- Two of these carry an oil tank with its motor and pump behind the top of a press.
- Datum: x forward from the press's centre; z = 0 at the top of the beams.
- Beams: two, each 100 wide, centred at x = -100 and x = 100, with flat tops 68 wide between edges rounded by 16.
- Tank: flat floor from x = -470 to -110, 500 wide, with walls standing up from its edges.
- Mass: about 135 kg full, centred near x = -290 and shared equally.
- Cables pass under the tank, so its floor must lie at least 30 above the beams.
- The tank comes off for service as one unit; tools reach the fixings only from above.
- Indoors, oil and dust. 48 a year.

The tank hangs behind the rear beam, so each arm is a bracket that wants to tip backward. Its share is 660 N, acting 156 mm behind the beam's flat top, which ends at x = -134: 103 N·m.

I use 40 x 40 x 3 hollow section in mild steel, sawn to 620 mm, welded under the tank and painted. The stress is about 22 MPa. Its height also gives the cables their room.

The arm runs from the tank's back edge to x = 150, across both beams. The front screw then resists tipping with a lever of 259 mm from the back of the rear beam's flat top.

The M8 screws stand at x = -75 and 125, each 25 mm ahead of its beam's middle, so the rear one is 35 mm clear of the tank's wall. Each drops through a 15 mm hole in the top wall and bears on the bottom wall. Tightening therefore can't crush the tube, and the key goes in from above.

CAD program (OpenSCAD, mm):

```openscad
// Tank arm. x = 0 is its back end, 470 behind the press's centre; z = 0 is its mid-height, 20 above the beams.

$fn = 96;
eps = 0.01;

LIGHT_TUBE = [40, 40, 3];
LIGHT = LIGHT_TUBE[0];
CLEAR = 9;    // M8 clearance hole
ACCESS = 15;  // an M8 socket head passes the near wall of a hollow section and bears on the far one
POST_W = 300;
BEAM_U = 100;  // from the press's centre to the middle of each beam
TANK_U = -290;
TANK_D = 360;
TANK_BOLT_OFFSET = 25;
TANK_ARM_BOLTS = [TANK_BOLT_OFFSET - BEAM_U, TANK_BOLT_OFFSET + BEAM_U];

back = TANK_U - TANK_D / 2;

module rounded_rectangle(w, h, r) {
    offset(r = r) square([w - 2 * r, h - 2 * r], center = true);
}

// A hollow section along x from 0.
module box_bar(section, length) {
    w = section[0];
    h = section[1];
    wall = section[2];
    rotate([90, 0, 90])
        linear_extrude(length)
            difference() {
                rounded_rectangle(w, h, 2 * wall);
                rounded_rectangle(w - 2 * wall, h - 2 * wall, wall);
            }
}

// The holes for a screw that goes down from z = 0 and bears inside the far wall.
module sunk(section) {
    translate([0, 0, -section[1] - eps])
        cylinder(d = CLEAR, h = section[1] + 2 * eps);
    translate([0, 0, -section[2] - eps])
        cylinder(d = ACCESS, h = section[2] + 2 * eps);
}

difference() {
    box_bar(LIGHT_TUBE, POST_W / 2 - back);
    for (u = TANK_ARM_BOLTS)
        translate([u - back, 0, LIGHT / 2])
            sunk(LIGHT_TUBE);
}
```
